A server power supply is held in its slot by a catch on its right wall and freed by a thumb. Positions in mm: x from the module's left, y back from its front panel, z up.
- Wall: inner face x 79.2, outer face x 80. Two 3 mm rivets at y/z 28.2/13 and 34.4/9.
- Two openings in the wall: y 3.2–12.8, z 3.5–6.9 and 15.1–18.5.
- Slot window: from y 3.5 to 13.5; engage it by about 2 mm. The module must click in when pushed.
- Panel opening: x above 75.4 (above 74 from z 9.5 up), z 2.4–17.6. Its edge at x 75.4 ends the stroke.
- Thumb piece: centre x 69.2, z 11, mouth at y −12.9. Its pocket is 1 thick, 12.3 high for 5.5 deep, 7.3 high to 10 deep, then 8.3 high and open.
- Thumb at y −19: at most 20 N and 10 mm.
- 200,000 a year, indoors.

Spring, catch and thumb arm are one strip of 301 spring steel, 0.7 mm thick. As a beam 9 mm wide and 45 mm long it needs about 13 N for 8 mm; with its real outline I expect 15 N. At 1 mm thick it would need 2.9 times that.

The arm tapers from 9 to 7.1 mm toward the teeth, which keeps bending stress near 820 MPa. The front rivet hole sees about 970 MPa under the thumb. Clicking in is harder on it: the slot's edge pushes the teeth in by 2 mm only 19 mm from the clamped end, which takes about 41 N and puts about 1,200 MPa on the hole. So the strip must be spring-hard, with a yield strength above that, and wants an endurance test that clicks it in each time.

Hard strip needs wide bends, here 2.8 mm inside, and the teeth lean outward by 22°. Their backs slope, to click in; their front edges are square, to hold. The arm steps 0.6 mm off the wall and leans back onto it at the front, which sets the teeth's height.

The blank is stamped at 45° to the grain, so no bend runs along it. Two barbed prongs snap into the thumb piece.

CAD program (FreeCAD, mm):

```python
"""Latch."""

import FreeCAD as App
import Part
from FreeCAD import Vector
from math import cos, radians, sin, tan

W = 80
T = 0.8
RELIEF = 1
STRIP_T, STRIP_H, SPRING_H, LATCH_Z = 0.7, 12, 9, 11
STRIP_R = 4 * STRIP_T  # the tightest bend of the hard strip
PAD_END, ROOT_Y, ROOT_OFF, CRANK_Y, TAB_X = 39, 23, 0.6, -9.4, 69.2
TOOTH_Y = (4, 12)
TOOTH_OUT = 2.1
TOOTH_LAND = 2.6
TOOTH_OFF, TOOTH_SPLAY = 7, 22
RIVETS = [(28.2, LATCH_Z + 2), (34.4, LATCH_Z - 2)]
RIVET_D = 3
TAB_LONG = 12.2
TAB_SEAT = 5.5
TAB_GRIP = 10
TANG_H = 7
PRONG = 0.85
BARB = 0.5
TAB_Y = CRANK_Y - STRIP_R - STRIP_T
ROOT_X = W - T - STRIP_T / 2 - ROOT_OFF


def fold(placement, middle, width, t, inside):
    """Sheet bent along its middle line."""
    points = [Vector(x, y, 0) for x, y in middle]
    ways = [(b - a).normalize() for a, b in zip(points, points[1:])]
    sides = [Vector(-way.y, way.x, 0) * (t / 2) for way in ways]
    left, right = [points[0] + sides[0]], [points[0] - sides[0]]
    for p, a, b, m, n in zip(points[1:], ways, ways[1:], sides, sides[1:]):
        half = a.getAngle(b) / 2
        run = (inside + t / 2) * tan(half)  # from the corner to the ends of the bend
        start, end = p - a * run, p + b * run
        out = (a - b).normalize()
        centre = p - out * ((inside + t / 2) / cos(half))
        for side, first, last in ((left, start + m, end + n), (right, start - m, end - n)):
            side += [first, centre + out * (first - centre).Length, last]
    left.append(points[-1] + sides[-1])
    right.append(points[-1] - sides[-1])

    edges = []
    for side, following in ((left, right[-1]), (right[::-1], left[0])):
        for i in range(0, len(side) - 2, 3):
            edges.append(Part.LineSegment(side[i], side[i + 1]).toShape())
            edges.append(Part.Arc(side[i + 1], side[i + 2], side[i + 3]).toShape())
        edges.append(Part.LineSegment(side[-2], side[-1]).toShape())
        edges.append(Part.LineSegment(side[-1], following).toShape())
    sheet = Part.Face(Part.Wire(edges)).extrude(Vector(0, 0, width))
    sheet.Placement = placement
    return sheet


def prism(points, way):
    """Polygon pushed along a vector."""
    return Part.Face(Part.makePolygon(points + points[:1])).extrude(way)


pad_x, reach = ROOT_X + ROOT_OFF, ROOT_OFF / ROOT_Y
arm = App.Placement(
    Vector(ROOT_X, ROOT_Y, LATCH_Z),
    App.Rotation(Vector(1, reach, 0), Vector(0, 0, 1), Vector(reach, -1, 0), "ZXY"),
)  # from the root forward
corner_x, tip_y = ROOT_X + reach * (ROOT_Y - CRANK_Y), TAB_Y - TAB_LONG + 0.5
near, far = ROOT_Y - TOOTH_Y[1], ROOT_Y - TOOTH_Y[0]
tooth, middle_r = STRIP_T / 2 + T + TOOTH_OUT, STRIP_R + STRIP_T / 2
knee = TOOTH_OFF - tooth * tan(radians(TOOTH_SPLAY))
foot = knee - middle_r * tan(radians(45 - TOOTH_SPLAY / 2))

strip = fold(
    App.Placement(Vector(0, 0, LATCH_Z - STRIP_H / 2), App.Rotation()),
    [(pad_x, PAD_END), (pad_x, ROOT_Y + 2), (ROOT_X, ROOT_Y), (corner_x, CRANK_Y), (TAB_X, CRANK_Y), (TAB_X, tip_y)],
    STRIP_H, STRIP_T, STRIP_R,
)

# the spring tapers to the teeth
outline = [(1, STRIP_H), (1, STRIP_H / 2), (2, SPRING_H / 2), (near - RELIEF, foot), (far + RELIEF, foot),
           (far + RELIEF, STRIP_H)]
taper = prism([Vector(-STRIP_T, h, d) for d, h in outline], Vector(2 * STRIP_T, 0, 0))
taper = taper.fuse(taper.mirror(Vector(0, 0, 0), Vector(0, 1, 0)))
taper.Placement = arm

teeth = fold(
    arm * App.Placement(Vector(0, 0, near), App.Rotation()),
    [(tooth, TOOTH_OFF), (0, knee), (0, -knee), (tooth, -TOOTH_OFF)],
    far - near, STRIP_T, STRIP_R,
)

# lead-in, cut square to the strip
along = Vector(cos(radians(27)), sin(radians(27)), 0)
across = Vector(-along.y, along.x, 0)
outline = [(-0.7, near), (1.7, far - TOOTH_LAND), (3, far - TOOTH_LAND), (3, near)]
ramp = prism([Vector(middle_r, foot, d) + along * u for u, d in outline], across * (2 * STRIP_R))
ramp = ramp.fuse(ramp.mirror(Vector(0, 0, 0), Vector(0, 1, 0)))
ramp.Placement = arm

# tang with two barbed prongs
catch, edge = TAB_Y - TAB_GRIP - 0.2, TANG_H / 2
outline = [(TAB_Y - 0.3, edge), (TAB_Y - 0.3, edge + PRONG), (TAB_Y - TAB_SEAT, edge + PRONG),
           (TAB_Y - TAB_SEAT, STRIP_H), (tip_y, STRIP_H), (tip_y, edge - 0.1), (catch - 0.5, edge + BARB),
           (catch, edge + BARB), (catch, edge)]
tang = prism([Vector(TAB_X - STRIP_T, y, LATCH_Z + h) for y, h in outline], Vector(2 * STRIP_T, 0, 0))
tang = tang.fuse(Part.makeBox(
    2 * STRIP_T, TAB_Y - 0.3 - tip_y, PRONG,
    Vector(TAB_X - STRIP_T, tip_y, LATCH_Z + edge - 2 * PRONG),
))
tang = tang.fuse(tang.mirror(Vector(0, 0, LATCH_Z), Vector(0, 0, 1)))

rivets = [
    Part.makeCylinder(RIVET_D / 2 + 0.05, STRIP_T, Vector(W - T - STRIP_T, y, z), Vector(1, 0, 0))
    for y, z in RIVETS
]

result = strip.cut(taper).fuse(teeth).removeSplitter().cut(ramp).cut(tang).cut(rivets).removeSplitter()
Part.show(result)
```
